Five cables come up through a hollow steering shaft that turns 90 degrees each way. They must turn with the shaft, so that they bend in a loop outside and never twist in the bore. This part carries their clamp round with the shaft.

Datum: the shaft's axis and its top end. The shaft's neck is 38 mm across. An encoder's hub sits on it 8 mm below the top, so only those 8 mm are free. The clamp stands on an M5 stud, 7 mm long, 44 mm from the axis, and its collar is 10 mm across; its seat must be level with the shaft's end. All this turns inside a 124 mm hole in a fixed plate.

The cables pull with some 20 N at the clamp. The place is covered but dusty. One per vehicle, 300 a year.

The free neck is 8 mm long, so I cut the arm from 8 mm S235 plate. It ends level with the shaft, and the clamp's 7 mm stud finds its whole thread in it.

The hub is a 54 mm disc with a 38.2 mm bore, an easy slip over the neck, and leaves a 7.9 mm rim. One M4 set screw goes through that rim. It has to hold only 20 N x 44 mm = 0.9 N m, so neither key nor clamp slot is needed.

From the hub a 20 mm wide arm with a round end carries the M5 thread at 44 mm. Its tip is 54 mm from the axis and clears the fixed plate's hole by 8 mm all the way round. The laser cuts the outline and bore; both threads follow in a jig.

CAD program (CadQuery, mm):

```python
"""Cable arm. The shaft's axis is z; the arm's underside is z = 0, and the shaft's top end z = 8."""

import cadquery as cq

TAB_PLAY = 0.2
NECK_D = 38
VANE_T, VANE_HUB, VANE_R = 8, 54, 44  # the cable arm: it turns the cables with the shaft, so none twists in the bore

part = (
    cq.Workplane("XY")
    .circle(VANE_HUB / 2)
    .extrude(VANE_T)
    .pushPoints([(0, (VANE_R + 10) / 2)])
    .slot2D(VANE_R + 10, 20, 90)
    .extrude(VANE_T)
    .faces(">Z")
    .workplane(origin=(0, 0, VANE_T))
    .hole(NECK_D + TAB_PLAY)
    .pushPoints([(0, VANE_R)])
    .hole(5)
)
part = part.cut(cq.Workplane("YZ", origin=(0, 0, VANE_T / 2)).circle(4 / 2).extrude(VANE_HUB / 2))

result = part
```
